The end plate of a 5 kg robot arm has to offer tools a standard ISO 9409-1-50-4-M6 face: four M6 threads on a 50 mm circle at 45°, a 6 H7 pin hole on that circle at 90°, a 31.5 H7 recess and a 63 h8 register. The tool face must stand 10 mm beyond the arm's end, which is a ring 72 mm outside and 48 mm inside with six M3 threads, 7 mm deep, on a 54 mm circle from 0°. A circuit board and its wires fill the ring almost to its end and must stay closed off from the damp. Starts and stops twist the joint with up to 28 N m. Tools are changed often, and 1,000 flanges are needed each year.

Tools locate on the register and the recess, so those two and the face are turned in one chucking from 6061 bar. The plate is then drilled on the mill.

A spigot 47.98 mm across and 1.5 mm long centres the plate in the ring. The spigot's end and the ring's bore each have a 0.4 mm chamfer, which leaves 0.7 mm of contact; a 1 mm spigot would have only 0.2 mm. The M6 holes cut into the spigot, so they go 11.5 mm deep to run clear through. Six M3 screws hold the plate from the tool's side, their heads in counterbores 3.5 mm deep so that the face stays clear. Friction gives 6 × 2.3 kN × 0.15 × 27 mm = 56 N m, against 28.

With the screws at multiples of 60° and the M6 threads at 45°, the closest pair still has 1 mm of metal between thread and counterbore. The M6 threads run through the full 10 mm. On their inner side they open into the ring's bore, and a dry thread lets water creep in. The tool's screws close them only with removable thread lock, put on afresh at each change; an arm without a tool needs plugs, fitted the same way. Behind the threads lies the ring's end: a screw or plug that goes in deeper than 10 mm bears on it and forces the plate off its M3 screws. The arm's manual must limit them to 9 mm.

The recess is 6 mm deep. Behind it a 2 mm web shuts off the electronics, and a 38 mm hollow in the back gives the wires 2 mm more height.

Bare metal on metal would not close the joint with the ring to the damp: beside the M3 holes only 0.9 mm of it keeps water from the ring's bore. So the plate is fitted with a thin film of anaerobic flange sealant on the ring's end, right round each M3 hole and kept out of the M6 threads. The film must cure before the arm runs. Even if it lowered the friction from 0.15 to 0.1, the screws would hold 6 × 2.3 kN × 0.1 × 27 mm = 37 N m, against 28.

The model, in OpenSCAD:

```openscad
// Tool flange. z = 0 is the tool face and z points out to the tool, so the ring's end lies at z = -10, where flange sealant closes the joint.

$fn = 96;
eps = 0.1;

flange_reach = 88;
lead_in = 0.4;
slip = 0.02;
clear_3 = 3.4;

wrist_output = 58;

ring_d = 72;
ring_length = 20;
ring_room = 48;
ring_pcd = 54;

// ISO 9409-1-50-4-M6; less its own chamfer and the ring's, 0.7 of the spigot centres
register = 63;
recess = 31.5;
pcd = 50;
screw = 6;
pin = 6;
thick = flange_reach - wrist_output - ring_length;
spigot = 1.5;

spigot_r = (ring_room - slip) / 2;
rim_r = ring_d / 2 - 1;
rim_top = -6.5;
rim_chamfer = 1;
edge = 0.5;  // chamfer of the register and the recess

// The half section, to be revolved about z.
module tool_flange_outline() {
    polygon([
        // outside
        [spigot_r - lead_in, -thick - spigot],
        [spigot_r, -thick - spigot + lead_in],
        [spigot_r, -thick],
        [rim_r, -thick],
        [rim_r, rim_top - rim_chamfer],
        [rim_r - rim_chamfer, rim_top],
        [register / 2, rim_top],
        [register / 2, -edge],
        [register / 2 - edge, 0],
        // inside
        [recess / 2 + edge, 0],
        [recess / 2, -edge],
        [recess / 2, -6],
        [0, -6],
        [0, -8],
        [19, -8],
        [19, -thick - spigot]
    ]);
}

// A hole that enters at the tool face.
module drill(d, depth) {
    translate([0, 0, -depth])
        cylinder(d = d, h = depth + eps);
}

// Places its children evenly on a pitch circle.
module on_circle(pcd, count, start = 0) {
    for (k = [0 : count - 1])
        rotate([0, 0, start + 360 * k / count])
            translate([pcd / 2, 0, 0])
                children();
}

module tool_flange_holes() {
    // tool screws
    on_circle(pcd, 4, 45)
        drill(screw, thick + spigot + eps);

    // tool pin, drilled 0.6 deeper than it is reamed
    translate([0, pcd / 2, 0])
        drill(pin, 6 + 0.6);

    // screw holes and their counterbores
    on_circle(ring_pcd, 6) {
        drill(clear_3, thick + eps);
        drill(6, 3.5);
    }
}

difference() {
    rotate_extrude($fn = 192)
        tool_flange_outline();
    tool_flange_holes();
}
```
